Carries a hydrogen cylinder, 1.7 kg with regulator and gas, lengthwise above a quadcopter's deck. Ten a year, outdoors.

Datum: the middle of the tray's underside, y to the rear.

1. It rests on four posts with M3 threads at (±85, ±40), and on two supports with a screw each at (0, ±58).
2. Two cradles, 60 mm wide and 34 mm long, stand on it about y = −80 and y = 36. Their screws, 2.9 mm, come from below at x = ±24, 12.5 mm before and behind each cradle's middle.
3. The cylinder's axis is 73.5 mm above the datum. Its neck wears a spool with a groove 34 mm across and 3.4 mm wide, centred at y = 123.5.
4. The tray must fix the cylinder lengthwise by that groove, and let it lift out upward.
5. Loads reach 3 g in any direction.

One sheet can both carry the cylinder and locate it. I cut 3 mm 6061-T6 flat on the laser and bend its tail up as a fork. The inside radius is 9 mm, three times the thickness, to suit the hard temper.

The fork's slot is 34.4 mm wide and open at the top, so the spool drops in with 0.4 mm of play. The sheet has the same play in the 3.4 mm groove.

If the fork alone stops the cylinder at 3 g, it takes 50 N at axis height. The upright's weakest section is beside a lightening window, where 20 mm of width remains, 41 mm below the axis: 2,060 N·mm / 30 mm³ = 69 MPa. In the floor, at the rear cradle's last screws, about 25 mm remains: 50 N × 72 mm / 37.5 mm³ = 96 MPa, well under yield.

The floor is 184 × 94 mm to reach the posts, with a 60 mm tongue under the cradles. Slots lighten it to bars 3 mm wide between them, because the two middle supports take most of the weight.

CAD program (CadQuery, mm):

```python
"""Tray. Its tail is bent up behind the cylinder as a fork for the neck, which sets the cylinder's place and keeps it from sliding"""

import math

import cadquery as cq

M3_CLEAR = 3.4
SHEET = 1.5
ARM_Z = 485
CLAMP_H = 19
TOP_Z = ARM_Z + CLAMP_H
DECK_Z = TOP_Z + SHEET
WINDOW_R = 4
TANK_Z = 623
TANK_FRONT = -225
TANK_L = 340
NECK_L = 18
POST_H = 44
POST_AT = (85, 40)
TRAY_L, TRAY_W, TRAY_T, TONGUE_W = 184, 94, 3, 60
TRAY_SLOT, TRAY_SLOTS_X, TRAY_BAR, TRAY_WINDOW = (52, 24), 55, 3, (48, 62)  # lightening
TRAY_Z = DECK_Z + POST_H
SADDLES_Y = (-80, 36)
SADDLE_L = 34
SADDLE_SCREWS = (24, 12.5)
TRESTLE_Y = 58
FORK_W, FORK_HORN, FORK_BEND_R, FORK_WINDOW = 44, 8, 9, (24, 26)
SPOOL_D = 34
SPOOL_L = 19
SPOOL_PLAY = 0.4
NECK_END = TANK_FRONT + TANK_L + NECK_L
FORK_Y = NECK_END - SPOOL_L / 2
SIDES = (-1, 1)


def corners(x, y, about=(0, 0)):
    """Four places, x and y to each side of a middle."""
    return [(about[0] + i * x, about[1] + k * y) for i in SIDES for k in SIDES]


SADDLES = [(0, y) for y in SADDLES_Y]
SADDLE_BOLTS = [p for at in SADDLES for p in corners(*SADDLE_SCREWS, at)]
TRESTLES = [(0, s * TRESTLE_Y) for s in SIDES]
FORK_FOOT, FORK_AXIS = FORK_Y - TRAY_T / 2 - FORK_BEND_R, TANK_Z - TRAY_Z


def tray_floor():
    front, rear = SADDLES_Y[0] - SADDLE_L / 2, SADDLES_Y[1] + SADDLE_L / 2
    tongue = (
        cq.Workplane("XY", origin=(0, front, 0))
        .box(TONGUE_W, rear - front + 4, TRAY_T, centered=(True, False, False))
    )
    tail = cq.Workplane("XY").box(FORK_W, FORK_FOOT, TRAY_T, centered=(True, False, False))
    slots = (
        cq.Workplane("XY")
        .rarray(2 * TRAY_SLOTS_X, TRAY_SLOT[1] + TRAY_BAR, 2, 3)
        .rect(*TRAY_SLOT)
        .extrude(TRAY_T)
        .edges("|Z")
        .fillet(WINDOW_R)
    )
    window = (
        cq.Workplane("XY")
        .center(0, -TRAY_W / 2 + TRAY_WINDOW[1] / 2)
        .rect(*TRAY_WINDOW)
        .extrude(TRAY_T)
        .edges("|Z")
        .fillet(WINDOW_R)
    )
    saddle_windows = (
        cq.Workplane("XY")
        .pushPoints(SADDLES)
        .rect(2 * SADDLE_SCREWS[0] - 14, 2 * SADDLE_SCREWS[1])
        .extrude(TRAY_T)
        .edges("|Z")
        .fillet(WINDOW_R)
    )
    holes = (
        cq.Workplane("XY")
        .pushPoints(corners(*POST_AT) + SADDLE_BOLTS + TRESTLES)
        .circle(M3_CLEAR / 2)
        .extrude(TRAY_T)
    )
    return (
        cq.Workplane("XY")
        .rect(TRAY_L, TRAY_W)
        .extrude(TRAY_T)
        .union(tongue)
        .union(tail)
        .edges("|Z")
        .filter(lambda e: e.Center().y < FORK_FOOT - 1)
        .fillet(3)
        .cut(slots)
        .cut(window)
        .cut(saddle_windows)
        .cut(holes)
    )


def tray_bend():
    """The quarter turn from the floor up to the fork."""
    outer, mid = FORK_BEND_R + TRAY_T, math.sqrt(0.5)
    return (
        cq.Workplane("YZ", origin=(0, FORK_FOOT, outer))
        .moveTo(0, -outer)
        .threePointArc((outer * mid, -outer * mid), (outer, 0))
        .lineTo(FORK_BEND_R, 0)
        .threePointArc((FORK_BEND_R * mid, -FORK_BEND_R * mid), (0, -FORK_BEND_R))
        .close()
        .extrude(FORK_W / 2, both=True)
    )


def tray_fork():
    """The upright, with its height measured from the tray's underside."""
    slot = SPOOL_D + SPOOL_PLAY
    foot, top = FORK_BEND_R + TRAY_T, FORK_AXIS + FORK_HORN
    back = cq.Workplane("XZ", origin=(0, FORK_Y + TRAY_T / 2, 0))
    neck = back.center(0, FORK_AXIS + slot / 2).slot2D(2 * slot, slot, 90).extrude(TRAY_T)
    window = (
        back.center(0, FORK_AXIS - slot / 2 - 6 - FORK_WINDOW[1] / 2)
        .rect(*FORK_WINDOW)
        .extrude(TRAY_T)
        .edges("|Y")
        .fillet(2 * WINDOW_R)
    )
    return (
        back.center(0, (foot + top) / 2)
        .rect(FORK_W, top - foot)
        .extrude(TRAY_T)
        .cut(neck)
        .edges("|Y and >Z")
        .fillet(2)
        .cut(window)
    )


result = tray_floor().union(tray_bend()).union(tray_fork())
```
